A small electric gripper moves two jaws toward each other. Design the finger that goes on each jaw; 3,000 a year are needed.

Distances are from the gripper's centre plane and from the end face of its body.
- Jaw: 14 mm wide, standing out 16 mm from the body. At mid-travel its outer face is 9 mm from the centre plane. An M3 thread lies 8 mm from the body, for a screw 10 mm long that may enter by 6 mm at most.
- Each jaw moves 3 mm either way from there.
- Parts to hold are round, 12 to 20 mm in diameter.
- A rubber pad, 28 × 16 × 3 mm, is bonded on and held by one M3 screw. Its hole lies 2 mm off the pad's middle, toward the finger's tip.
- Grip force is 30 N, with 40 N at peak.
- The finger must not turn on its single screw.

The middle of the range is 16 mm, so each pad's face belongs 8 mm from the centre plane at mid-travel and the finger's face 11 mm. The travel then covers 10 to 22 mm.

Each finger is milled from 6061 flat bar, 30 mm wide, in two set-ups. Its upper part is a block with a slot 14.1 mm wide and 4 mm deep, which straddles the jaw and stops the finger from turning. The block starts 1 mm off the gripper's body, so it never rubs.

The screw head is sunk by 3 mm. That leaves 5 mm of metal under it and puts 5 mm of thread in the jaw.

Below the jaw the finger steps back to a blade 6 mm thick and 19 mm long, which gives the pad its room. With 40 N at the pad's middle, 10 mm from the step, the blade sees 400 / 180 = 2.2 MPa, so it hardly bends. An M3 thread takes the pad's screw.

The model, in CadQuery:

```python
"""Finger, at mid-travel. y runs out from the gripper's centre plane; the end face of its body is at z = -114, and the finger points to -z."""

import cadquery as cq

CLEAR = {2.5: 2.9, 3: 3.4, 4: 4.5, 6: 6.6, 8: 9}
SLEEVE_END = 114
FINGER_END = 150
FINGER_W, FINGER_OUT, FINGER_ROOT, FINGER_TIP, FINGER_STEP, FINGER_SCREW_Z = 30, 17, 9, 11, 131, 122
PAD_HOLE_Z = 143
JAW_W = 14
M3_SINK_D = 6
FINGER_SINK = 3
JAW_SLOT = JAW_W + 0.1

top, cheek = -SLEEVE_END - 1, FINGER_ROOT - 4
finger = (
    cq.Workplane("YZ")
    .polyline([(cheek, top), (cheek, -FINGER_STEP), (FINGER_TIP, -FINGER_STEP), (FINGER_TIP, -FINGER_END), (FINGER_OUT, -FINGER_END), (FINGER_OUT, top)])
    .close()
    .extrude(FINGER_W / 2, both=True)
)

# slot that keys it on the jaw
slot = cq.Workplane("XY", origin=(0, FINGER_ROOT - 5, -FINGER_SCREW_Z)).box(JAW_SLOT, 10, 30)
finger = finger.cut(slot)

finger = (
    finger.copyWorkplane(cq.Workplane("ZX", origin=(0, FINGER_OUT, 0)))
    .pushPoints([(-FINGER_SCREW_Z, 0)])
    .cboreHole(CLEAR[3], M3_SINK_D, FINGER_SINK)
    .pushPoints([(-PAD_HOLE_Z, 0)])
    .hole(3)
)

result = finger
```
